Where a drone's arm folds, its cable loom passes a round window, 25 mm across, in a 4 mm plastic wall. Something has to hold the loom there, so that folding draws cable from a sprung coil on the outer side and never from the plugs on the inner side.

Take the wall's inner face as zero. The loom is 9 mm thick with a polyurethane jacket, and already has a 15.5 × 8.2 mm plug on its end when this part goes on. On the inner side there is a clear space 28 mm across. On the outer side the folding half swings past 0.2 mm from the wall, so nothing may stand out there. It is fitted by hand from the inner side. Outdoors, −20 to 50 °C. We use 9,000 a year.

The plug is wider than the loom, so the part must open sideways. A slit rubber ring does that in one piece. EPDM stays elastic at −20 °C and stands weather, and the ring is pressed in a shut mould that parts under its flange.

The body is 25.4 mm across for the 25 mm window. Pushing it in takes π × 0.4 = 1.26 mm off its circumference, which shuts the 1.2 mm slit. The bore is 8.6 mm, so the closed ring grips the 9 mm jacket.

A flange 27.4 mm across and 1.5 mm thick stops it on the inner face and fits the 28 mm space. The coil pulls the loom outward, which seats the flange. The body ends 3.7 mm into the 4 mm wall, clear of the folding half. A chamfer at that end leads it in.

The part in CadQuery (millimetres):

```python
"""Fold bush. Grips the loom in the inner half's window, so that folding draws it from the coil and not from its plugs. It opens at its slit, which the window shuts."""

import math
import cadquery as cq

DRAFT = 1
WINDOW_D = 25
FOLD_WALL = 4
LOOM_D, FOLD_BUSH_SLIT = 9, 1.2  # an arm's leads in their polyurethane jacket


def tan(degrees):
    return math.tan(math.radians(degrees))


BUSH_GRIP = 0.2

r, bore = WINDOW_D / 2 + BUSH_GRIP, LOOM_D / 2 - BUSH_GRIP
bush = (
    cq.Workplane("XZ")
    .polyline([(bore + 0.5, -1.5), (r + 1, -1.5), (r + 1, 0), (r, 0), (r - 0.05, FOLD_WALL - 1), (r - 0.7, FOLD_WALL - 0.3), (bore, FOLD_WALL - 0.3), (bore + 0.05, -1)])
    .close()
    .revolve(360, (0, 0, 0), (0, 1, 0))
)

# the slit is narrowest at z = 0 and widens with the draft both ways
waist = FOLD_BUSH_SLIT / 2
mouth = waist + FOLD_WALL * tan(DRAFT)
slit = (
    cq.Workplane("YZ")
    .polyline([(-mouth, -FOLD_WALL), (mouth, -FOLD_WALL), (waist, 0), (mouth, FOLD_WALL), (-mouth, FOLD_WALL), (-waist, 0)])
    .close()
    .extrude(WINDOW_D)
)

result = bush.cut(slit)
```
